Two gripper fingers run on balls in this part, 2 mm each, while a jaw pulls along that travel with up to 9 N at a point 28.3 mm ahead of the body's front face, the datum here. From that face an aluminium nose 20 mm wide and 6.6 mm thick stands 3.9 mm forward, with M1.6 threads on one broad side, 8.1 mm either side of centre and 2.2 mm ahead. Each finger's foot is 4 mm wide, starts 6.0 mm ahead and runs between two rows of four 1.5 mm balls, centred 2.25 mm either side of the mid-plane and 7.15 mm ahead; levers 1.2 mm thick, pivoted 5.6 mm off centre, reach forward into the feet. Room is 22 × 12 mm across and 11 mm forward, and 10,000 are wanted yearly.

The tracks decide the material: an end ball presses with about 29 N, so they must be hard. I choose 420, metal injection moulded, with both tracks broached in one stroke to stay parallel, then hardened to 55 HRC.

In section it is an H, 10 mm thick and 8.3 mm from rear to front, and it runs 20 mm along the travel. The rear saddle, 4.2 mm deep, straddles the nose and leaves 0.3 mm before its end. The screwed cheek lies flat on the nose. The other stands 0.12 mm clear, so the screws cannot pinch the saddle and bend the tracks.

The front channel is 5 mm wide, 0.5 mm clear of the feet on each side. Its tracks are gothic arches of 0.8 mm radius that hold the balls at 45°, so they carry load in every direction across the travel. Two windows, 4.8 × 2.2 mm, let the levers swing through the 1.6 mm floor. The screw heads sink into 0.6 mm deep seats.

The model, in FreeCAD:

```python
"""Guide."""

import math

import FreeCAD as App
import Part
from FreeCAD import Vector

WIDTH = 20.0
THICK = 10.0
BODY_LEN = 22.0
NOSE_T = 6.6
BREAK = 0.1
GUIDE_LEN, GUIDE_EDGE_R = 8.3, 0.3
SADDLE_DEPTH, SADDLE_LIP_R = 4.2, 0.6
CHEEK_GAP = 0.12  # only the cheek at +Y is screwed to the nose; the other stands clear, so nothing bends the guide and its tracks
FLOOR_T, CHANNEL_W, GUIDE_ROOT_R = 1.6, 5.0, 0.2
CHANNEL_Z = SADDLE_DEPTH + FLOOR_T
WINDOW_X, WINDOW_LEN, WINDOW_W, WINDOW_R = 5.5, 4.8, 2.2, 0.5  # the levers pass the floor here
SCREW_X, SCREW_Z, SCREW_HOLE, SCREW_SEAT_D, SCREW_SEAT_DEPTH = 8.1, 24.2, 1.8, 3.0, 0.6
BALL_D = 1.5
BALL_Y, BALL_Z = 2.25, 29.15
TRACK_R, CONTACT_ANGLE = 0.8, 45.0


def mouths(side, y, x, z):
    """A pair of holes, x to either side of the centre, on the face at side * y."""
    turn = App.Rotation(Vector(0, 0, 1), Vector(0, side, 0))
    return [App.Placement(Vector(way * x, side * y, z), turn) for way in (-1, 1)]


def tracks(z, stock):
    """The room round both ball rows, along X: two facing gothic arches, each flank an arc about a centre beyond the ball's."""
    radius = TRACK_R - stock
    shift = TRACK_R - BALL_D / 2
    flank = radius - shift
    corner = math.sqrt(radius**2 - shift**2 / 2) - shift / math.sqrt(2)
    rooms = []
    for y in (-BALL_Y, BALL_Y):
        def point(distance, angle):
            a = math.radians(angle)
            return Vector(-WIDTH, y + distance * math.cos(a), z + distance * math.sin(a))

        arcs = []
        for i in range(4):
            angle = CONTACT_ANGLE + 90 * i
            arcs.append(Part.Arc(point(corner, angle - 45), point(flank, angle), point(corner, angle + 45)).toShape())
        rooms.append(Part.Face(Part.Wire(arcs)).extrude(Vector(2 * WIDTH, 0, 0)))
    return rooms


stock = 0.0

guide = Part.makeBox(2 * WIDTH, THICK, GUIDE_LEN, Vector(-WIDTH, -THICK / 2, 0))
saddle_w = NOSE_T + CHEEK_GAP - stock
saddle = Part.makeBox(2 * WIDTH, saddle_w, SADDLE_DEPTH, Vector(-WIDTH, NOSE_T / 2 - stock - saddle_w, 0))
channel = Part.makeBox(2 * WIDTH, CHANNEL_W, GUIDE_LEN, Vector(-WIDTH, -CHANNEL_W / 2, CHANNEL_Z))
guide = guide.cut([saddle, channel])

roots = [e for e in guide.Edges if e.Length > WIDTH and 1 < e.CenterOfMass.z < GUIDE_LEN - 1]
guide = guide.makeFillet(GUIDE_ROOT_R, roots)
lips = [
    e for e in guide.Edges
    if e.Length > WIDTH and abs(e.CenterOfMass.z) < 1e-4 and abs(e.CenterOfMass.y) < THICK / 2 - BREAK
]
guide = guide.makeFillet(SADDLE_LIP_R, lips)
guide = guide.cut(tracks(BALL_Z - BODY_LEN, stock))

block = Part.makeBox(WIDTH + 2 * stock, THICK, GUIDE_LEN, Vector(-WIDTH / 2 - stock, -THICK / 2, 0))
block = block.makeFillet(GUIDE_EDGE_R, block.Edges)
guide = guide.common(block)

cuts = []
for x in (-WINDOW_X, WINDOW_X):
    window = Part.makeBox(WINDOW_LEN, WINDOW_W, FLOOR_T, Vector(x - WINDOW_LEN / 2, -WINDOW_W / 2, SADDLE_DEPTH))
    corners = [e for e in window.Edges if e.BoundBox.ZLength > FLOOR_T / 2]
    cuts.append(window.makeFillet(WINDOW_R, corners))

down = Vector(0, 0, -1)
for mouth in mouths(1, THICK / 2, SCREW_X, SCREW_Z - BODY_LEN):
    hole = Part.makeCylinder(SCREW_HOLE / 2, THICK / 2, Vector(0, 0, 0), down)
    seat = Part.makeCylinder(SCREW_SEAT_D / 2, SCREW_SEAT_DEPTH, Vector(0, 0, 0), down)
    cuts.append(hole.fuse(seat).transformed(mouth.toMatrix()))

result = guide.cut(cuts).removeSplitter()
Part.show(result)
```
